This conductor carries 2000 A through a current transformer and joins it into a switchboard's phase run; 20,000 are needed a year. From its centre, it passes on edge through an insulating window 100.6 mm high, 13 mm wide and 39 mm long. Adjoining bars, 100 mm wide, lap each end from 45 mm outwards, with two M12 bolts 69 mm out and 60 mm apart. Two clamp screws with 3.8 mm tips press on one face at mid-height, 32.5 mm to each side of the centre, with 400 N each, and must locate it lengthways. A voltage lead needs an M6 bolt between window and lap. It must survive 40 kA for one second and may weigh 0.8 kg.

Within 0.8 kg, copper would be under 5 mm thick, at over 4 A/mm². Aluminium 6101-T6, a conductor alloy, weighs 0.59 kg at 100 × 12 mm. That section leaves 0.6 mm of play in the window's height and 1 mm in its width, and carries 2000/1200 = 1.7 A/mm².

In a fault the current density is 33 A/mm², which warms the bar by about 16 K in one second. Across two bolt holes 864 mm² remains, and there the rise is about 31 K.

The length is 190 mm, so each end gives the full 50 mm lap. Bolt holes are 14 mm, for M12 with some play. The 7 mm hole for the voltage lead sits 32.5 mm out, clear of both window and lap.

Two dimples, 8 mm wide at 120 degrees, catch the screw tips and fix the bar lengthways. Extruded flat already has the section, so the bar is sawn to length, then drilled, dimpled and chamfered. The usual tolerance on its width, about ±0.8 mm, could take it past the window's 100.6 mm, so the flat must be ordered at 100 mm at most, with the whole tolerance below that.

The model, in CadQuery:

```python
"""Busbar. The one-turn primary; its dimpled face lies on z = 0."""

from math import radians, tan
import cadquery as cq

BAR_L, BAR_W, BAR_T = 190, 100, 12
BOLT_D, BOLT_X, BOLT_PITCH = 14, 69, 60  # for M12 bolts
TAP_D, HOLE_CHAMFER = 7, 0.4
CLAMP_X = 32.5
DIMPLE_D, DIMPLE_ANGLE = 8, 120

bar = (
    cq.Workplane("XY")
    .rect(BAR_L, BAR_W)
    .extrude(-BAR_T)
    .rarray(2 * BOLT_X, BOLT_PITCH, 2, 2)
    .hole(BOLT_D)
    .pushPoints([(-CLAMP_X, BOLT_PITCH / 2)])
    .hole(TAP_D)
    .edges("%CIRCLE")
    .chamfer(HOLE_CHAMFER)
)

# Dimples for the tips of the clamp screws
dimple = cq.Solid.makeCone(
    DIMPLE_D / 2,
    0,
    DIMPLE_D / 2 / tan(radians(DIMPLE_ANGLE / 2)),
    dir=cq.Vector(0, 0, -1),
)
for x in (-CLAMP_X, CLAMP_X):
    bar = bar.cut(cq.Workplane(obj=dimple).translate((x, 0, 0)))

result = bar
```
